- End washer that clamps a link's cast aluminium eye on its pivot pin.
- The eye is 45 mm across, with a 15.03 mm bore. The pin ends 0.5 mm below the eye's face.
- An M8 cap screw, 16 mm long, goes into the pin's end, where the thread is 18 mm deep. Its head is 13 mm across.
- Clamping force 14 kN. The screw must engage at least 12 mm.
- It is exposed on a robot arm, in dust and oil mist, and moves with the link.
- 600 a year.

The screw's head is narrower than the eye's bore, so the washer has to bridge from one to the other. At 40 mm across it covers most of the eye and still sits inside its edge.

I make it 6 mm thick, with a 24 mm dish sunk 3 mm for the head. The 3 mm left there lets the screw engage 16 - 3 - 0.5 = 12.5 mm. The thin part is sheared round the head by 14,000 / (π x 13 x 3) = 114 MPa, which C45 bears. The full 6 mm outside the dish stiffens the rim. The head stands 5 mm out of the dish, and I accept that.

It is turned from bar, dished side first, with a 9 mm hole for the screw and a 0.8 mm chamfer on the exposed edge. Blacking gives light protection against rust.

The model, in CadQuery:

```python
"""Large washer."""

import cadquery as cq

CLEARANCE = {3: 3.4, 4: 4.5, 5: 5.5, 6: 6.6, 8: 9, 10: 11}
LARGE_WASHER = (40, 6)
LARGE_WASHER_DISH = (24, 3)

result = (
    cq.Workplane("XY")
    .circle(LARGE_WASHER[0] / 2)
    .extrude(LARGE_WASHER[1])
    .faces("<Z").edges().chamfer(0.8)
    .faces(">Z").edges().chamfer(0.3)
    .faces(">Z").workplane().hole(CLEARANCE[8])
    .faces("<Z").workplane().hole(*LARGE_WASHER_DISH)
    .faces("<Z").edges(cq.selectors.RadiusNthSelector(0)).chamfer(0.3)
)
```
